- The roof of a curved squeegee bar: it closes the suction channel between two rubber blades and carries all that is fixed to the bar.
- Datum: centre of the suction outlet; "ahead" is the driving direction.
- Front blade: inner face on a 357 mm radius about a point 383 mm ahead, ±73.5°.
- Rear blade: inner face on a 359 mm radius about a point 336 mm ahead, ±81°. Both blades are 3 mm thick and end under this part, as do the 4 mm steel walls that back them.
- Suction stub: 38 mm tube, 1.5 mm wall, on top.
- Clamp screws: M6, 62 mm to each side, 5 mm ahead.
- Guard rollers: 42 mm, on M6 shoulder screws 346 mm to each side, 289 mm ahead. They must stand outside all steel.
- Load: 173 N rearward at a roller when it catches.
- Dirty water, detergent. 100 a year.

Everything meets this part in one plane, so it stays flat: a crescent of 4 mm stainless 304, laser cut, brushed, and coated with the welded bar.

Its front edge follows the front blade's inner face and its rear edge the rear blade's outer face. So it covers both blades, and is 52 mm wide in the middle. The stub's hole is 35 mm, the tube's own bore, which leaves no step in the air's way.

Each tip grows an ear 24 mm wide to hold a roller. The ear ends 358 mm from the centre line and the roller 367 mm, so rubbing contact falls on the roller.

A catch bends the plate in its own plane, where it is stiff. At the clamp screw the moment is 173 N × 284 mm = 49 N m, on 4 × 52² / 6 = 1,800 mm³: 27 MPa, before the walls help. A 0.2 mm break is brushed on the outer edges for the hands that lift the bar.

The part in CadQuery (millimetres):

```python
"""Squeegee top. The origin lies 368 mm ahead of the suction outlet's centre, on the plate's underside; y points rearward and z up."""

import math
import cadquery as cq

FRONT_ARC, REAR_ARC = (-15, 357, 73.5), (32, 359, 81)
BLADE_T = 3
ROLLER_X = 346
ROLLER_Y = 79
ROLLER_EAR, ROLLER_EAR_L, ROLLER_EAR_TURN = 24, 36, 14
BAR_T = 4
STUB_Y = 368
STUB_D = 38
STUB_WALL = 1.5
KNOB_X = 62
KNOB_Y = 363
CLEAR = {3: 3.4, 4: 4.5, 5: 5.5, 6: 6.6, 8: 9, 10: 11}  # ISO 273 medium
EDGE_BREAK = 0.2  # brushed onto the outer edges, as the part is too long for the tumbler
SIDES = (1, -1)


def sin(angle):
    return math.sin(math.radians(angle))


def cos(angle):
    return math.cos(math.radians(angle))


def plan(angle, radius, centre_y=0):
    return radius * sin(angle), centre_y - radius * cos(angle)


ROLLERS = [(s * ROLLER_X, ROLLER_Y) for s in SIDES]
KNOBS = [(s * KNOB_X, KNOB_Y) for s in SIDES]

front, rear = [
    [plan(180 - s * arc[2], arc[1] + out, arc[0]) for s in (1, 0, -1)]
    for arc, out in ((FRONT_ARC, 0), (REAR_ARC, BLADE_T))
]
top = (
    cq.Workplane("XY")
    .moveTo(*front[0])
    .threePointArc(front[1], front[2])
    .lineTo(*rear[2])
    .threePointArc(rear[1], rear[0])
    .close()
    .extrude(BAR_T)
)

for s in SIDES:
    ear = (
        cq.Workplane("XY")
        .center(0, ROLLER_EAR_L / 2)
        .slot2D(ROLLER_EAR_L + ROLLER_EAR, ROLLER_EAR, 90)
        .extrude(BAR_T)
        .rotate((0, 0, 0), (0, 0, 1), s * ROLLER_EAR_TURN)
        .translate((s * ROLLER_X, ROLLER_Y, 0))
    )
    top = top.union(ear)

top = top.edges("|Z").edges(">Y").fillet(BAR_T / 2)  # the root of each ear
top = top.faces("|Z").edges().chamfer(EDGE_BREAK)

holes = (
    cq.Workplane("XY")
    .pushPoints(ROLLERS)
    .circle(6.2 / 2)
    .pushPoints(KNOBS)
    .circle(CLEAR[6] / 2)
    .pushPoints([(0, STUB_Y)])
    .circle(STUB_D / 2 - STUB_WALL)
    .extrude(BAR_T)
)

result = top.cut(holes)
```
